A grey ring frames the dark visor on a robot's round head. Datum: the head's centre; points are sideways/up in mm, mirrored left to right.

- Head skin: round about the vertical axis, through radius/height 145/−134, 182/−46, 172/81, 119/145, 81/160.
- The shell's face opening, cut square to the skin: 0/150, 49/145, 97/130, 131/105, 150/70, 156/30, 145/−11, 109/−45, 54/−63, 0/−68.
- Visor edge: 0/131, 45/126, 85/114, 113/95, 131/67, 137/34, 128/0, 98/−27, 50/−43, 0/−48. It is routed parallel to a line that points forward and 14° up.
- A black mask lies 2.4 mm below the skin; the ring is bonded to it.
- The ring is flush with the skin, with even seams and no sharp edge. 12 a year.

The ring is curved both ways and only 19 to 33 mm wide along the skin, so there is no flat blank to start from. I print it in PA12 and paint it grey.

It is 2.2 mm thick, which leaves 0.2 mm for adhesive over the mask. Its outer edge stands square to the skin, like the opening, and keeps 0.4 mm from it.

The inner edge is harder. The visor's edge runs in one direction all round, while the skin curves away from it. A ring that simply followed the visor at 0.3 mm would end in a feather edge, which neither prints nor survives handling. So I cut the lip back and end it in a land square to the skin. Below the land the opening follows the visor at 0.3 mm. A lip cut back to 0.9 mm of thickness everywhere would leave a visible seam of 0.8 mm below the visor and 1.4 mm at its sides, which isn't even as asked. So the land stands 1.45 mm from the visor's edge all round, measured along the skin. The lip is then 0.9 mm thick at the visor's sides, where it is thinnest, and 2.1 mm below the visor.

The part in CadQuery (millimetres):

```python
"""Visor surround. Its opening follows the visor's routed edge, and ends in a land that stands square to the skin."""

import math
import cadquery as cq

UP = cq.Vector(0, 0, 1)
PROFILE_PLANE = cq.Plane.XZ().rotated((0, -18, 0))  # the revolved skin's seam line lies on this plane, clear of the ring
HEAD = 1, ((70, -169), (103, -164), (145, -134), (182, -46), (172, 81), (119, 145), (81, 160), (30, 167))
VISOR = ((0, 131), (45, 126), (85, 114), (113, 95), (131, 67), (137, 34), (128, 0), (98, -27), (50, -43), (0, -48))
SURROUND = ((0, 150), (49, 145), (97, 130), (131, 105), (150, 70), (156, 30), (145, -11), (109, -45), (54, -63), (0, -68))
FACE_T = 2.2
FACE_LEAN = 14
VISOR_GAP, VISOR_SEAM = 0.3, 1.45  # the seam is even along the skin, and leaves the lip blunt, 0.9 thick or more, since a feather edge doesn't print


def polar(radius, angle):
    return radius * math.cos(math.radians(angle)), radius * math.sin(math.radians(angle))


def meridian(profile, inset=0):
    """The chain of tangent arcs of a profile, or its parallel further in."""
    heading, points = cq.Vector(*polar(1, profile[0])), [cq.Vector(*p) for p in profile[1]]
    arcs = []
    for start, end in zip(points, points[1:]):
        arc = cq.Edge.makeTangentArc(start, heading, end)
        heading = arc.tangentAt(1)
        arcs.append(cq.Edge.makeThreePointArc(*(arc.positionAt(t) + UP.cross(arc.tangentAt(t)) * inset for t in (0, 0.5, 1))))
    return arcs


def radius_at(profile, z):
    arc = next(e for e in meridian(profile) if e.positionAt(0).y <= z <= e.positionAt(1).y)
    centre = arc.arcCenter()
    return centre.x + math.copysign(math.sqrt(arc.radius() ** 2 - (z - centre.y) ** 2), arc.positionAt(0.5).x - centre.x)


def swell(profile, inset=0):
    """The solid of revolution inside a profile."""
    curve = meridian(profile, inset)
    start, end = curve[0].positionAt(0), curve[-1].positionAt(1)
    outline = cq.Workplane(PROFILE_PLANE).moveTo(0, start.y).lineTo(start.x, start.y)
    for arc in curve:
        outline = outline.threePointArc(arc.positionAt(0.5), arc.positionAt(1))
    return outline.lineTo(0, end.y).close().revolve(360, (0, 0), (0, 1))


def whole(half):
    return [*half, *((-x, z) for x, z in half[-2:0:-1])]


def loop(points):
    """A smooth closed curve; loops of as many points loft point to point."""
    return cq.Wire.assembleEdges([cq.Edge.makeSpline(points, periodic=True, parameters=list(range(len(points) + 1)))])


def on_face(x, z):
    return cq.Vector(x, -math.sqrt(radius_at(HEAD, z) ** 2 - x * x), z)


GAZE = cq.Plane.XZ().rotated((-FACE_LEAN, 0, 0))


def visor_rim(grow=0):
    """Points round the visor, clockwise as seen from the front, in the plane square to its own normal."""
    curve = cq.Edge.makeSpline([cq.Vector(x, on_face(x, z).dot(GAZE.yDir)) for x, z in whole(VISOR)], periodic=True)
    spots = [k / 48 for k in range(48)]
    return [curve.positionAt(t) + UP.cross(curve.tangentAt(t)) * grow for t in spots]


def cone_through(rays):
    """A cone from the head's centre through a loop of points on the face."""
    return cq.Solid.makeLoft([loop([ray * (y / ray.y) for ray in rays]) for y in (-200, -50)], True)


def face_cone(shrink=0):
    """A cone from the head's centre through the surround's outer edge, so that this edge stands square to the skin."""
    middle, rays = GAZE.zDir, []
    for x, z in whole(SURROUND):
        spot = on_face(x, z)
        ray = spot.normalized()
        rays.append(spot + (middle - ray * middle.dot(ray)).normalized() * shrink)
    return cone_through(rays)


# The visor's edge on the skin, and the corner where the land, at an even distance outside it, meets the opening's wall
gaze = GAZE.zDir
head = swell(HEAD)
visor, wall = ([GAZE.toWorldCoords(spot) for spot in visor_rim(grow)] for grow in (0, VISOR_GAP))
rim = []
for spot in visor:
    sight = cq.Edge.makeLine(spot, spot + gaze * 250).intersect(head.val())
    rim.append(min((v.Center() for v in sight.Vertices()), key=lambda p: p.y))
corner = []
for k, (spot, start) in enumerate(zip(rim, wall)):
    along = rim[(k + 1) % len(rim)] - rim[k - 1]
    land = (spot + spot.cross(along).normalized() * VISOR_SEAM).cross(along)  # square to the land
    corner.append(start - gaze * (start.dot(land) / gaze.dot(land)))

# One cutter for both: in front of the corner it widens from the head's centre, behind it it follows the visor
front, back = [p * (-200 / p.y) for p in corner], [p - gaze * ((p.y + 50) / gaze.y) for p in corner]
opening = cq.Solid.makeLoft([loop(section) for section in (front, corner, back)], True)
surround = head.intersect(face_cone(0.4)).cut(swell(HEAD, FACE_T)).cut(opening)

result = surround
```
